This wall closes the lower rear of a welding positioner's steel column and carries its switches and sockets. It leans 3.4°. Measure from its centreline, with x to the right as seen from outside, and up its slope from the foot.

- Side walls: inner faces 924.1 mm apart. The upper wall joins at 2,386.
- Ribs 8 mm thick meet the inside at 180, 891 and 1,637.
- Service access of at least 550 × 500 mm, centred near 545 and 1,995.
- An electrical box presses a 20 mm wide seal on the inside, centreline 578 × 619 mm, centred at 1,230. It needs access from outside, IP54.
- Doors must hang by themselves while being unscrewed.
- At x = −385: inlet, 55 mm hole and four M4 at 60 square (420); switches, 22.3 mm (1,200 and 1,400).
- At x = +385: 31 mm (420); 22.3 mm (720); 20 mm with four M3 at 25 square (800 and 1,050).

Quantity: 20 a year.

Everything here is a hole in a flat sheet, so I laser-cut it in one piece from 4.76 mm S355. That thickness takes nearly five turns of an M6 thread, enough for door screws without nuts behind.

The service openings are 620 × 560 mm and the box's opening is 500 × 530 mm, with 30 mm corner radii. The solid bands between them fall on the ribs at 891 and 1,637, so the welds have whole plate behind them.

Each opening has eight M6 threads, 15 mm outside its edge. Round the electrical box they lie inside the seal's inner edge, so the seal keeps an unbroken face. Two 8 mm holes above each opening take pins that carry the door while its screws are out. A laser is too coarse for a press fit, so these holes are cut small and reamed to 8 N7; the m6 pins then stay put, and let no water into the electrical box.

The foot starts 0.4 mm up, as a gap to the base. Outer edges are broken 0.5 mm. So are the openings' inside edges, as arms reach in past them and the laser leaves them sharp. The inside face's outline stays square for the welds.

CAD program (CadQuery, mm):

```python
"""Lower back wall."""

from math import atan, cos
import cadquery as cq

T5 = 4.76
T8 = 7.94
T25 = 25.4
PLATE_BREAK = 0.5


def mirrored(*points):
    return [(side * x, y) for x, y in points for side in ((-1, 1) if x else (1,))]


def corners(x, y):
    return mirrored((x, -y), (x, y))


def around(centre, points):
    return [(centre[0] + x, centre[1] + y) for x, y in points]


HALF, TOP, DEPTH_FOOT, DEPTH_TOP = 470, 3120, 830, 645
INNER = HALF - T8
LEAN = atan((DEPTH_FOOT - DEPTH_TOP) / (TOP - T25))
SEAM = 2407  # the walls are butt-welded here, as they are longer than the cutting table
SERVICE_OPENING, CABINET_OPENING, DOOR_LAP = (620, 560), (500, 530), 30  # in the back wall
DOORS = [(545, SERVICE_OPENING), (1995, SERVICE_OPENING), (1230, CABINET_OPENING)]  # how far up the wall, and size
DOOR_PIN_D = 8
DOOR_PIN_X = 160
NECK_UNITS = {"Main switch": ((-385, 1200), 22.3, 22, 65), "Stop button": ((-385, 1400), 22.3, 22, 55), "Fieldbus socket": ((385, 720), 22.3, 22, 25),
              "Return socket": ((385, 420), 31, 30, 40)}
FLANGE_UNITS = {"Mains inlet": ((-385, 420), 55, 4, 35, 75, 60), "Pendant socket": ((385, 1050), 20, 3, 25, 32, 25), "Cell socket": ((385, 800), 20, 3, 25, 32, 25)}
PANEL_UNITS = {**NECK_UNITS, **FLANGE_UNITS}
PANEL_SCREWS = {name: around(at, corners(pitch / 2, pitch / 2)) for name, (at, *_, pitch) in FLANGE_UNITS.items()}


def drill(part, points, d):
    """Plain holes; those of 3, 4 and 6 stand for M3, M4 and M6 threads, with cores of 2.5, 3.3 and 5."""
    return part.cut(cq.Workplane("XY").pushPoints(points).circle(d / 2).extrude(T5))


def window(y, w, h, r):
    """A round-cornered opening, as a tool to cut with."""
    return cq.Workplane("XY", origin=(0, y, 0)).box(w, h, T5, centered=(True, True, False)).edges("|Z").fillet(r)


def up_back(z):
    """How far up the back wall that height lies."""
    return (z - T25) / cos(LEAN)


def door_holes(opening):
    return mirrored(*[(x, y * (opening[1] + DOOR_LAP) / 2) for x in (0, (opening[0] + DOOR_LAP) / 2) for y in (-1, 0, 1) if x or y])


def door_pins(opening):
    return mirrored((DOOR_PIN_X, (opening[1] + DOOR_LAP) / 2))


def make_lower_back_wall():
    part = cq.Workplane("XY", origin=(0, 0.4, 0)).box(2 * INNER, up_back(SEAM) - 0.4, T5, centered=(True, False, False))
    for y, (w, h) in DOORS:
        part = part.cut(window(y, w, h, 30))
    part = part.faces(">Z").edges().chamfer(PLATE_BREAK)
    inside = [e for wire in part.faces("<Z").val().innerWires() for e in wire.Edges()]
    part = part.newObject(inside).chamfer(PLATE_BREAK)  # the openings' inside edges, which arms pass; that face's outline is a seam
    part = drill(part, [p for y, opening in DOORS for p in around((0, y), door_holes(opening))], 6)
    part = drill(part, [p for y, opening in DOORS for p in around((0, y), door_pins(opening))], DOOR_PIN_D)
    for name, (at, hole, d, *_) in PANEL_UNITS.items():
        part = drill(part, [at], hole)
        if name in PANEL_SCREWS:
            part = drill(part, PANEL_SCREWS[name], d)
    return part


result = make_lower_back_wall()
```
